- Three motor wires, each about 1.8 mm thick, run along the top of a drone's arm. This part guards them from propeller fragments and from the arm's edges.
- Datum: the arm's inner clamp screw, x toward the motor, z = 0 on the arm's top face.
- That face is 8 to 11 mm wide and has slots 5.4 mm wide down its middle.
- A clamp plate, 2.5 mm high, ends at x = 16.9. The wires need 2.4 mm beyond it to climb out.
- The motor's seat begins at x = 78.3.
- The arm has no screw holes for this part.
- Sunlight, grit and vibration; 1,200 a year.

The section is the same all along, so I extrude it and saw it to length. Polycarbonate takes a blow without shattering.

An open channel would leave the wires rubbing on the slots' edges and give little to stick down. A closed flat tube has a floor that keeps them off the metal and gives two-faced tape a flat 7.4 mm wide. The slots leave it only about 1 mm on each side, besides the ribs between them, so its hold is to be tested.

Outside it is 9.2 × 3.8 mm with 0.8 mm walls, so the inside is 7.6 × 2.2 mm. Three wires side by side take 5.4 mm, which leaves room to thread them. The upper corners are rounded to 1.7 mm, and four low ribs run along the top.

Length comes from the neighbours. It can start at 16.9 + 2.4 = 19.3 and must end before 78.3, which is 59 mm. I cut it at 58 mm and leave 1 mm before the motor.

The part in CadQuery (millimetres):

```python
"""Front wire cover. Here x = 0 is its inner end, which lies 19.3 mm from the arm's inner clamp screw."""

import cadquery as cq

COVER_W, COVER_H, COVER_WALL, COVER_SHOULDER_R, COVER_FOOT_R = 9.2, 3.8, 0.8, 1.7, 0.9
COVER_RIBS, COVER_RIB_PITCH, COVER_RIB_W, COVER_RIB_H = 4, 1.45, 1.3, 0.15
COVER_L = {"front": 58, "rear": 96}


def rounded_bar(width, height, length, foot_r, shoulder_r):
    """A bar along x, centred on z = 0, with its lower and upper long edges rounded."""
    return (
        cq.Workplane("YZ")
        .rect(width, height)
        .extrude(length)
        .edges("|X").edges("<Z").fillet(foot_r)
        .edges("|X").edges(">Z").fillet(shoulder_r)
    )


def wire_cover(length):
    """A flat tunnel for three motor wires, ribbed on top."""
    outside = rounded_bar(COVER_W, COVER_H, length, COVER_FOOT_R, COVER_SHOULDER_R)
    inside = rounded_bar(COVER_W - 2 * COVER_WALL, COVER_H - 2 * COVER_WALL, length, 0.4, COVER_SHOULDER_R - COVER_WALL)

    ribs = cq.Workplane("YZ", origin=(0, 0, COVER_H))
    for i in range(COVER_RIBS):
        y = (i - (COVER_RIBS - 1) / 2) * COVER_RIB_PITCH
        ribs = ribs.polyline([(y - COVER_RIB_W / 2, 0), (y + COVER_RIB_W / 2, 0), (y, COVER_RIB_H)]).close()

    return outside.cut(inside).translate((0, 0, COVER_H / 2)).union(ribs.extrude(length))


end = "front"

result = wire_cover(COVER_L[end])
```
